Below a drone, a level bar ties its two skids together and carries a water hose that pulls down with 98 N at the middle, 14 mm behind the bar's axis.

Measured from the aircraft's centreline, the bar rests in two half-round saddles of 8 mm radius, each from 210 to 232 mm out. A 2.9 mm tapping screw comes down through it into each saddle at 221 mm. In the middle, a 56 mm long clamp for a 16 mm round holds the hose's hook, and must be free to turn for adjustment before it is tightened. Hard landings spread the skids and pull the bar with up to 80 N. The skids' axes are 240 mm out; don't reach past them. It is wet most of its life. We need 4,000 a year, as light as is sensible.

Saddles and clamp fix the outside at 16 mm, which leaves material, wall and length. I use 6063-T6 aluminium tube with a 1.5 mm wall, sawn and drilled in a jig.

With 98 N in the middle of a 442 mm span, the moment is 98 x 0.442 / 4 = 10.8 N m. The section modulus is 227 mm³, so the stress is 48 MPa, well below the alloy's yield. The hose's offset adds 1.4 N m of twist, which matters little. The bar sags about 1.4 mm.

It is 464 mm long and ends flush with the saddles' outer edges, 8 mm short of the skids' axes. The only holes are 3.2 mm, straight down through both walls at 221 mm on each side. The bending moment is almost nil there, so they cost no strength. The middle stays plain, and the hook's clamp can be turned and set.

CAD program (CadQuery, mm):

```python
"""Crossbar. x runs along it from one end, so the aircraft's centreline is at x = 232; z is up."""

import cadquery as cq

LEG_WALL = 1.5
BAR_D = 16
BAR_L = 464
BAR_SCREW_X = 221

tube = cq.Workplane("YZ").circle(BAR_D / 2).circle(BAR_D / 2 - LEG_WALL).extrude(BAR_L)

screw_holes = (
    cq.Workplane("XY")
    .pushPoints([(BAR_L / 2 - BAR_SCREW_X, 0), (BAR_L / 2 + BAR_SCREW_X, 0)])
    .circle(1.6)
    .extrude(BAR_D, both=True)
)

result = tube.cut(screw_holes)
```
